At the front of a wheelchair seat's right side rail, an indicator lamp needs a lens that also closes the hollow rail's end. The rail is 35 mm wide and 53 mm high, its walls over 3 mm thick, with both outer corners cut off 8 mm across and 10 mm up, and a groove 13 mm high and 3 mm deep along the middle of its outer face; its end is sawn 30 degrees from square, the lower edge leading. From the middle of that sawn end the lamp's tip lies 23 mm ahead and 14.5 mm down, and a cushion overhangs 5.5 mm above the rail's top. The light must show amber from ahead and from the side, knees and door frames will hit it, and 1,500 are needed a year.

The lens is an exposed front corner of the seat, so it must survive knocks as well as pass light. I mould it in amber polycarbonate, 2.5 mm thick.

Its outline continues the rail's section, including the two cut corners, and meets the rail flush to about 0.2 mm, so that no edge catches clothing. For that its corners are rounded like the rail's where they meet it, about 1 mm at the two inner ones and 2 mm at the cut ones; they narrow to 0.5 mm at the front. With 4 mm at the inner ones, the rail's sawn corners would stand proud, by 1 mm at the top and 1.5 mm at the bottom, and could catch. Within, the inner corners are rounded 1.3 to 1.7 mm at the rim, since polycarbonate cracks from a sharp inside corner. Nothing rises into the cushion. The rear is cut to the rail's 30 degree slant. That rim is glued to the rail, so no screw shows in the light. Alone it wouldn't quite close the rail: the groove is 3 mm deep and the rim only 2.5 mm thick, which would leave a slit 0.5 mm wide and 12 mm high where water could reach the lamp. So I have the last 10 mm of the groove filled flush with glue before the lens is set.

The front lies 44 mm ahead of the sawn end's middle, which leaves 18.5 mm between lamp and lens for the light to spread. The last 8 mm are bevelled inward by about 5.5 mm, and the sides show the light too. Within, the bevel can still crack: as drawn, the creases at both its ends are sharp and its corners shrink to 0.5 mm, so all of them must be rounded 1 mm before the mould is cut. The walls have slight draft toward the front, and the mould parts along the slanted rim.

CAD program (CadQuery, mm):

```python
"""Indicator lens right. x forward, y to the rider's left, z up, from the seat's pivot in the chair's centre plane; the middle of the rail's sawn end lies at (378, -217.5, 59.5)."""

import math
import cadquery as cq

WALL = 2.5  # mouldings
Z = cq.Vector(0, 0, 1)


def corners(points, inset=0):
    """For each corner (x, y, radius) of a convex, clockwise outline drawn inward by inset: where its round starts, its middle and its end."""
    ps = [cq.Vector(x, y) for x, y, _ in points]
    out = []
    for k, p in enumerate(ps):
        u, v = (p - ps[k - 1]).normalized(), (ps[(k + 1) % len(ps)] - p).normalized()
        turn = u.getAngle(v)
        cut = max(points[k][2] - inset, 0.5) * math.tan(turn / 2)
        p = p + (u + v).cross(Z) * (inset / (1 + u.dot(v)))
        out.append((p - u * cut, p + (v - u).normalized() * (cut * math.tan(turn / 4)), p + v * cut))
    return out


def outline(plane, height, points, inset=0):
    """A wire of straight lines and rounded corners, at a height above the plane."""
    rounds = corners(points, inset)
    start, middle, end = rounds[0]
    w = cq.Workplane(plane).workplane(offset=height).moveTo(start.x, start.y).threePointArc(middle, end)
    for start, middle, end in rounds[1:]:
        w = w.lineTo(start.x, start.y).threePointArc(middle, end)
    return w.close().val()


def tapered(plane, points, levels, inset=0):
    """An outline lofted through levels (height, how far drawn in): walls with draft and bevelled edges."""
    wires = [outline(plane, h, points, inset + i) for h, i in levels]
    return cq.Workplane(obj=cq.Solid.makeLoft(wires, True))


RAIL_IN, RAIL_OUT, RAIL_LOW, RAIL_TOP = 200, 235, 33, 86
RAIL_MID = (RAIL_LOW + RAIL_TOP) / 2
RAIL_END, RAIL_MITRE = 378, 30
RAIL_FACE = [
    (-RAIL_IN, RAIL_LOW, 1),
    (8 - RAIL_OUT, RAIL_LOW, 2),
    (-RAIL_OUT, RAIL_LOW + 10, 2),
    (-RAIL_OUT, RAIL_TOP - 10, 2),
    (8 - RAIL_OUT, RAIL_TOP, 2),
    (-RAIL_IN, RAIL_TOP, 1),
]


def behind_mitre():
    """All that lies behind the rail's slanted end."""
    lean = 60 * math.tan(math.radians(RAIL_MITRE))
    return (
        cq.Workplane("XZ", origin=(0, -190, 0))
        .polyline([
            (RAIL_END + lean, RAIL_MID - 60),
            (RAIL_END - lean, RAIL_MID + 60),
            (RAIL_END - 80, RAIL_MID + 60),
            (RAIL_END - 80, RAIL_MID - 60),
        ])
        .close()
        .extrude(50)
    )


def indicator_body(inset=0):
    """Outside, its corners are rounded like the rail's; the hollow's are drawn in from 4 mm, which leaves 1 mm or more as far as the bevel."""
    points = [(y, z, 4 if inset else r) for y, z, r in RAIL_FACE]
    return tapered("YZ", points, [(355, -0.3), (414 - inset / 2, 0.5), (422 - inset, 6)], inset)


def make_indicator_lens_right():
    """Glued to the rail, when the end of the rail's groove has been filled with glue."""
    return indicator_body().cut(indicator_body(WALL)).cut(behind_mitre())


result = make_indicator_lens_right()
```
